On a phone holder's back, four springy fingers surround the 15 mm ball of a gooseneck, and this part closes them by hand so that the holder keeps its angle against 0.06 N m. Heights are from the holder's back. The fingers are 18.8 mm across and carry a right-hand thread from 2 to 10 mm: pitch 2.5 mm, 1.5 mm wide at the root, 0.9 mm high, flanks at 30 degrees. Above 11.5 mm they narrow in a 20 degree cone to their tips at 14 mm. The ball's centre is at 11 mm, and its 8 mm neck must lean 18 degrees every way. The part is slipped on over the gooseneck's other end, which is 9 mm across. Cheap, 50,000 a year.

A full inside thread needs a core that unscrews, which is slow and costly for a cheap nut. I use four short teeth instead, each 36 degrees long, set along the thread's helix. A window above each tooth lets a blade of the mould form its upper flank, so the nut leaves a plain two-part mould.

Above the teeth, a cone of the same 20 degrees meets the fingers. Screwing the nut down presses them onto the ball all round. The bore clears the thread's crest by 0.15 mm.

The mouth is 13.2 mm wide. The 9 mm end passes through, and at the nut's top, 6.5 mm above the ball's centre, the leaning neck needs a radius of 6.5 × tan 18° + 4 / cos 18° = 6.3 mm, under the 6.6 mm there is.

Outside it is 26 mm across and 16 mm high, with twelve hollows for the fingers. The material is ABS.

The part in CadQuery (millimetres):

```python
"""Socket nut. Its origin is the middle of the holder's back, with +z toward the gooseneck; four teeth run on the thread, and its cone closes the fingers on the ball."""

from math import radians, sqrt, tan
import cadquery as cq

DRAFT = 0.6
SOCKET_R = 9.4
CONE_Z = 11.5
CONE_ANGLE = 20
SOCKET_PITCH = 2.5
THREAD_Z = 2
THREAD_H = 0.9
THREAD_W = 1.5
FLANK = 30
NUT_D, NUT_Z, NUT_L, NUT_MOUTH, NUT_CONE, NUT_LIP, NUT_PLAY = 26, 1.5, 16, 13.2, (12.2, 15.1), 16, 0.15
NUT_BORE = SOCKET_R + THREAD_H + NUT_PLAY
TOOTH_W, TOOTH_ARC, TOOTH_WAYS, TOOTH_WINDOW = 0.8, 36, (-45, 45, 135, 225), 7.4
TOOTH_Z = THREAD_Z + SOCKET_PITCH - (THREAD_W + TOOTH_W) / 2 + NUT_PLAY * tan(radians(FLANK)) - 0.02  # against the thread's flank


def ridge(inner, outer, wide, flank, turns):
    """A right-hand thread that starts on +x; its width is given at the inner radius, and a negative flank, as the teeth have, widens it outward."""
    tip = wide - 2 * (outer - inner) * tan(radians(flank))
    path = cq.Wire.makeHelix(SOCKET_PITCH, turns * SOCKET_PITCH, inner)
    return (
        cq.Workplane("XZ")
        .polyline([(inner, -wide / 2), (outer, -tip / 2), (outer, tip / 2), (inner, wide / 2)])
        .close()
        .sweep(path, isFrenet=True)
    )


def cone_r(z):
    """Radius of the cone on which the nut closes the collet."""
    return SOCKET_R - (z - CONE_Z) * tan(radians(CONE_ANGLE))


def on_thread(angle):
    """The place of a tooth of the nut, so far round the thread."""
    return cq.Location((0, 0, TOOTH_Z + SOCKET_PITCH * angle / 360), (0, 0, 1), angle)


def window_outline(plane, inset):
    """A piece of a ring on +x, drawn in by the inset on every side."""
    inner = cone_r(NUT_CONE[1]) - 0.2 + inset
    outer = NUT_BORE + 0.2 - inset
    half = TOOTH_WINDOW / 2 - inset
    x_inner, x_outer = sqrt(inner**2 - half**2), sqrt(outer**2 - half**2)
    return (
        plane.moveTo(x_inner, -half)
        .lineTo(x_outer, -half)
        .threePointArc((outer, 0), (x_outer, half))
        .lineTo(x_inner, half)
        .threePointArc((inner, 0), (x_inner, -half))
        .close()
    )


def nut_window(angle):
    """One over each tooth, so that the nut leaves a plain mould without an unscrewing core."""
    top = NUT_Z + NUT_L
    depth = top - on_thread(angle).toTuple()[0][2]
    outline = window_outline(cq.Workplane("XY", origin=(0, 0, top)), 0)
    outline = window_outline(outline.workplane(offset=-depth), depth * tan(radians(DRAFT)))
    return outline.loft(ruled=True).rotate((0, 0, 0), (0, 0, 1), angle)


top, mouth = NUT_Z + NUT_L, NUT_MOUTH / 2
tooth = ridge(SOCKET_R + NUT_PLAY, NUT_BORE + 0.3, TOOTH_W, -FLANK, TOOTH_ARC / 360)

base = cq.Workplane("XY", origin=(0, 0, NUT_Z))
grips = base.polarArray(NUT_D / 2 + 1.3, 15, 360, 12).circle(2).extrude(NUT_L, taper=-DRAFT)
bore = (
    cq.Workplane("XZ")
    .polyline(
        [(0, NUT_Z), (NUT_BORE + 0.1, NUT_Z), (NUT_BORE, NUT_CONE[0] - 0.9)]
        + [(cone_r(z), z) for z in NUT_CONE]
        + [(mouth, NUT_LIP), (mouth + 0.1, top), (0, top)]
    )
    .close()
    .revolve(360, (0, 0, 0), (0, 1, 0))
)
rim = (
    cq.Workplane("XZ")
    .polyline([(NUT_D / 2 - 1.2, top), (NUT_D / 2 + 1, top - 5), (NUT_D / 2 + 1, top)])
    .close()
    .revolve(360, (0, 0, 0), (0, 1, 0))
)
nut = base.circle(NUT_D / 2).extrude(NUT_L, taper=DRAFT).cut(grips).cut(bore).cut(rim)

for angle in TOOTH_WAYS:
    nut = nut.cut(nut_window(angle))
    nut = nut.union(cq.Workplane(obj=tooth.val().moved(on_thread(angle - TOOTH_ARC / 2))))

result = nut
```
